A 16 kg battery lies across a mowing robot on soft foam strips. Straps hold it down and stop it moving along the robot, but it could still slide lengthwise. Design the stop for one end; the other end gets the same piece.

Datum: the foot of the battery's flat end face, which stands 4 mm above the floor. The floor is 2 mm aluminium sheet with two M4 nuts, 32 mm apart, 14 mm out from the end face. The battery must drop in from above without force.

The robot works on slopes up to 30° and may stop dead sideways with 1 g on top of that. The stop sits inside a closed body, dry. 60 a year.

On the slope the battery pushes with 16 x 9.81 x sin 30° = 78 N, and the sudden stop adds 157 N: 235 N in all. A folded angle of 2 mm 5052 aluminium takes that, laser-cut with its holes and bent once.

The upright stands 1 mm clear of the battery, so the pack drops in freely. It is 16 mm high and overlaps the end face by 12 mm, because the foam lifts the pack by 4. The foot points away from the battery and is 22 mm long, which puts the screws where a key reaches them from above.

The foot is weakest at its two 4.5 mm screw holes, where 41 mm of the 50 mm width remain and the section modulus is 27 mm³. With the whole push at the upper edge, 15 mm above the middle of the foot's sheet, it sees 3.5 N·m, or about 130 MPa, two thirds of what this alloy yields at.

The model, in CadQuery:

```python
"""Battery chock. The origin is on the floor, midway between the screws: 1 mm out from the battery's end face and 4 mm below the datum. y points away from the battery, z up."""

import cadquery as cq

CLEAR = {3: 3.4, 4: 4.5, 5: 5.5, 6: 6.6, 8: 9, 10: 11}
CHOCK_W, CHOCK_H, CHOCK_FOOT, CHOCK_SCREWS = 50, 16, 22, [(-16, 13), (16, 13)]
STRAP_T = 2

chock = (
    cq.Workplane("YZ")
    .moveTo(0, CHOCK_H)
    .lineTo(0, 2 * STRAP_T)
    .tangentArcPoint((2 * STRAP_T, 0), relative=False)
    .lineTo(CHOCK_FOOT, 0)
    .lineTo(CHOCK_FOOT, STRAP_T)
    .lineTo(2 * STRAP_T, STRAP_T)
    .tangentArcPoint((STRAP_T, 2 * STRAP_T), relative=False)
    .lineTo(STRAP_T, CHOCK_H)
    .close()
    .extrude(CHOCK_W / 2, both=True)
)
screws = cq.Workplane("XY").pushPoints(CHOCK_SCREWS).circle(CLEAR[4] / 2).extrude(STRAP_T)

result = chock.cut(screws)
```
